Linear guide blocks have to be held inside welded steel tubes that are never quite true. Your part connects one block to the tube's wall and takes up the error.

Datum: a flat seat milled in the tube's outer face, 82 × 78 mm, with 5 mm of wall left under it. In its middle is a 50 × 50 window with 6 mm corners. Four M6 threads surround it, 64 apart along the 82 and 56 along the 78.

The block's face lies nominally 7 mm inside the seat, but this depth varies from place to place. It has four M6 threads, 9 deep, on a 35 mm square. The part must go in from outside with the block already in the tube. A neighbouring tube passes 15 mm outside the seat.

Load: 2 kN in any direction. 320 a year.

I make it a flange with a pad: the flange lies on the seat and the pad reaches through the window to the block. The pad's height is the one size that must suit each place. It is milled with stock to spare and ground to the depth gauged through the window, so no loose shims are needed. C45 flat bar mills and grinds well.

The flange is 80 × 76 × 6 mm and the pad 48 × 48, nominally 7 high. Both have 1 mm of play all round, so neither touches the tube before the screws do. In their 6.6 mm holes the carrier can shift 0.3 mm each way on the seat before they are tightened, and the block 0.3 mm more on the carrier.

Eight 6.6 mm holes take all the screws from outside. M6 × 20 screws pass the 13 mm of flange and pad and go 7 into the block. A pull of 2 kN is only 500 N on each flange screw. Flange and button heads stand about 9 mm above the seat, clear of the next tube.

CAD program (CadQuery, mm):

```python
"""Block carrier. Its pad is ground to the depth from seat to block, gauged through the window. The blocks run on two rails, on opposite sides of a tube that slides inside this one; the second rail's carriers are tightened last, after that tube has run through its stroke."""

import cadquery as cq

BLOCK_W = 48
BLOCK_BOLTS = 35
CARRIER = dict(w=80, h=76, t=6, pad=BLOCK_W, high=7, bolts=(64, 56))  # set from outside in a milled seat, it carries a block on its pad
PAD_R = 5
CLEAR = {3: 3.4, 4: 4.5, 5: 5.5, 6: 6.6, 8: 9, 10: 11, 12: 13.5, 16: 17.5}


def flanged_pad(size, stock=0):
    """A flange under z = 0, and on it the pad that goes through a tube's window."""
    flange = (
        cq.Workplane("XY")
        .rect(size["w"], size["h"])
        .extrude(-size["t"])
        .edges("|Z")
        .fillet(PAD_R)
    )
    pad = (
        cq.Workplane("XY")
        .rect(size["pad"], size["pad"])
        .extrude(size["high"] + stock)
        .edges("|Z")
        .fillet(PAD_R)
    )
    return (
        flange.union(pad)
        .faces("<Z")
        .workplane(origin=(0, 0, 0))
        .rarray(*size["bolts"], 2, 2)
        .hole(CLEAR[6])
    )


stock = 0

carrier = (
    flanged_pad(CARRIER, stock)
    .faces(">Z")
    .workplane(origin=(0, 0, 0))
    .rarray(BLOCK_BOLTS, BLOCK_BOLTS, 2, 2)
    .hole(CLEAR[6])
)

result = carrier
```
